A 50 kg spraying drone lands on two skids of bent tube. Each of their four lower corners needs a foot that takes the first touch and spares the tube from stones.

- The tube is 22 mm across and bends at a radius of 44 mm. Its two straights, runner and leg, meet at 77°.
- The runner's axis must stand 18 mm above flat ground.
- The foot goes on from the tube's end before the skid is mounted. It must stay put without screws or glue, yet come off when worn.
- Standing load is 50 × 9.81 / 4 = 123 N. In a landing at 0.8 m/s each foot shares 4 J.
- Mud, sun, crop chemicals.

Make 1,600 a year.

The foot is a curved rubber sleeve that follows the tube's corner. EPDM stands sun, water and most spray liquids.

The axis height of 18 mm fixes the outside at 36 mm. The bore is 21.6 mm, 0.4 mm under the tube, so the stretched rubber grips by itself. That leaves a 7.2 mm wall to cushion the landing.

The sleeve covers the whole bend, then runs on 14 mm along the runner and 26 mm up the leg. The two straights keep it from turning round the tube.

At 1,600 a year a compression mould pays. The bore is curved, so a fixed core couldn't be drawn out. A loose core of the skid's shape goes into the mould, and the finished foot is blown off it with air.

CAD program (CadQuery, mm):

```python
"""Foot."""

import math
import cadquery as cq

ARM_HEIGHT = 575
LEG_D = 22
LEG_BEND = 44
FOOT_D, FOOT_UP, FOOT_ALONG, FOOT_GRIP = 36, 26, 14, 0.4
SKID_Z = FOOT_D / 2 - ARM_HEIGHT
SKID_REAR, SKID_FRONT, LEG_KNEE = (261, -225, SKID_Z), (276, 427, SKID_Z), (192, -187, -410)


def foot_path():
    """The skid's corner in its own plane, the runner along x."""
    knee, corner, other = cq.Vector(LEG_KNEE), cq.Vector(SKID_REAR), cq.Vector(SKID_FRONT)
    angle = (knee - corner).getAngle(other - corner)
    tangent = LEG_BEND / math.tan(angle / 2)
    up = tangent + FOOT_UP
    return (
        cq.Workplane("XY")
        .moveTo(tangent + FOOT_ALONG, 0)
        .lineTo(tangent, 0)
        .tangentArcPoint((tangent * math.cos(angle), tangent * math.sin(angle)), relative=False)
        .lineTo(up * math.cos(angle), up * math.sin(angle))
    ), tangent + FOOT_ALONG


path, start = foot_path()
d = FOOT_D
wall = (FOOT_D - LEG_D + FOOT_GRIP) / 2

result = (
    cq.Workplane("ZY", origin=(start, 0, 0))
    .circle(d / 2)
    .circle(d / 2 - wall)
    .sweep(path)
)
```
